- This part takes the scraping when a magnet holder on a wall-climbing crawler touches a weld or an edge.
- It covers the holder's underside: 24 mm wide, flat for 19 mm to either side of the middle, then rising at 25°. The flat is 5.1 mm above the steel plate.
- At least 4.2 mm must stay free above the plate with the tyres unloaded, so that 3 mm welds pass.
- An M3 thread waits in each ramp, 20.5 mm up from the bend, square to the ramp.
- A strong magnet sits 0.7 mm above the holder's underside; its pull must not be weakened.
- Contact comes from both driving directions, in dirty water.
- Crews replace it on site with a hand key.
- 240 a year.

The magnet decides the material: a magnetic steel strip would short its field, so this is stainless 316, which also stands the wet. Of the 5.1 mm under the holder, 4.2 must stay free. A 0.6 mm sheet leaves 4.5, which is 0.3 to spare.

The blank is laser-cut with its two 3.4 mm holes, then both ramps are bent up 25° on a brake, so no die has to be made. The ramps run 24.5 mm up from the bends and end 10 mm above the wear face. A weld therefore meets a slope from either direction, not an edge. The screws sit on the ramps, where their heads stay above the wear face. At 22 mm wide, the strip stays 1 mm inside the holder's edges.

The part in FreeCAD (millimetres):

```python
"""Skid. A wear strip of non-magnetic steel that is changed with two screws."""

import math
import FreeCAD as App
import Part
from FreeCAD import Vector

CLEARANCE = {2.5: 2.9, 3: 3.4, 4: 4.5, 5: 5.5, 6: 6.4}
SOLE_KNEE = 19
RAMP = 25
SKID_T, SKID_W, SKID_BEND, SKID_RAMP, SKID_SCREW = 0.6, 22, 1, 24.5, 20.5  # the last two are measured up a ramp


def tan(degrees):
    return math.tan(math.radians(degrees))


def on_ramp(along, rise=0):
    """A place on the +x ramp of the skid, from the middle of its wear face with z up."""
    knee = App.Placement(Vector(SOLE_KNEE, 0, 0), App.Rotation(Vector(0, 1, 0), -RAMP))
    return knee * App.Placement(Vector(along, 0, rise), App.Rotation())


def bend(radius):
    """Start, middle and end of an arc around the centre of the +x bend."""
    outer = SKID_BEND + SKID_T
    centre = Vector(SOLE_KNEE - outer * tan(RAMP / 2), 0, outer)
    angles = [math.radians(a) for a in (0, RAMP / 2, RAMP)]
    return [centre + Vector(radius * math.sin(a), 0, -radius * math.cos(a)) for a in angles]


tip, heel = (on_ramp(SKID_RAMP, rise).Base for rise in (0, SKID_T))
outside, inside = bend(SKID_BEND + SKID_T), bend(SKID_BEND)
bottom, top = Vector(0, 0, 0), Vector(0, 0, SKID_T)

# The +x half, with its screw hole
outline = Part.Wire([
    Part.makeLine(bottom, outside[0]),
    Part.Arc(*outside).toShape(),
    Part.makeLine(outside[2], tip),
    Part.makeLine(tip, heel),
    Part.makeLine(heel, inside[2]),
    Part.Arc(*inside[::-1]).toShape(),
    Part.makeLine(inside[0], top),
    Part.makeLine(top, bottom),
])
half = Part.Face(outline).extrude(Vector(0, SKID_W, 0))
half.translate(Vector(0, -SKID_W / 2, 0))

hole = Part.makeCylinder(CLEARANCE[3] / 2, 3 * SKID_T)
hole.Placement = on_ramp(SKID_SCREW, -SKID_T)
half = half.cut(hole)

skid = half.fuse(half.mirror(Vector(0, 0, 0), Vector(1, 0, 0))).removeSplitter()

result = skid
Part.show(result)
```
